- Tells fixed switches when a turntable is lined up with either of two tracks.
- Datum: the turntable's axis.
- Switches: M18 inductive, 8 mm range, facing up at 1,370 mm radius. Each track has two, 90 mm apart across the radius.
- Both switches of a pair may respond only within 3 mm of true, either way.
- Switch faces lie 5 mm below the underside of the disc's roller track.
- Roller track: steel, inner edge at 1,445 mm radius, 25 mm thick; the part is carried from that edge.
- Turns at under 1 rpm in a dusty pit; no load but its own weight.
- 20 needed a year.

The width does the measuring. Two switches 90 mm apart, with 3 mm allowed either way, need a flag of 90 + 2 × 3 = 96 mm. A wider flag would report alignment too early.

Inductive switches reach their full range only on steel, so this is 10 mm S235 plate, laser-cut to hold that width. Its inner edge is straight, at 1,340 mm radius, 30 mm past the switch centres, so the 18 mm faces are covered along the radius. Across it they are not: at true, each face stands 9 − 3 = 6 mm out past the flag's side. The width counts on each switch responding as that side passes its centre; the switches can be shifted 6 mm either way to set this. The outer edge is an arc of 1,445 mm that fits the roller track and gives a close weld seam along its whole width.

Welded flush with the track's underside, it keeps the 5 mm gap, inside the 8 mm range. At 10 mm thick it stays stiff on its 105 mm reach.

The model, in FreeCAD:

```python
"""Switch flag."""

import math

import FreeCAD as App
import Part
from FreeCAD import Vector

ROLLER_R = 1510
TRACK_R = (ROLLER_R - 65, ROLLER_R + 60)
FLAG_R = 1340
FLAG_T = 10
SENSOR_PITCH = 90
LINED_UP = 3  # the flag covers both switches of a track only within so much of true, either way
FLAG_W = SENSOR_PITCH + 2 * LINED_UP

y = FLAG_W / 2
z = -FLAG_T / 2
corner_x = math.sqrt(TRACK_R[0] ** 2 - y ** 2)

inner_low = Vector(FLAG_R, -y, z)
outer_low = Vector(corner_x, -y, z)
outer_high = Vector(corner_x, y, z)
inner_high = Vector(FLAG_R, y, z)

profile = Part.Wire([
    Part.LineSegment(inner_low, outer_low).toShape(),
    Part.Arc(outer_low, Vector(TRACK_R[0], 0, z), outer_high).toShape(),
    Part.LineSegment(outer_high, inner_high).toShape(),
    Part.LineSegment(inner_high, inner_low).toShape(),
])
flag = Part.Face(profile).extrude(Vector(0, 0, FLAG_T))

result = flag
Part.show(result)
```
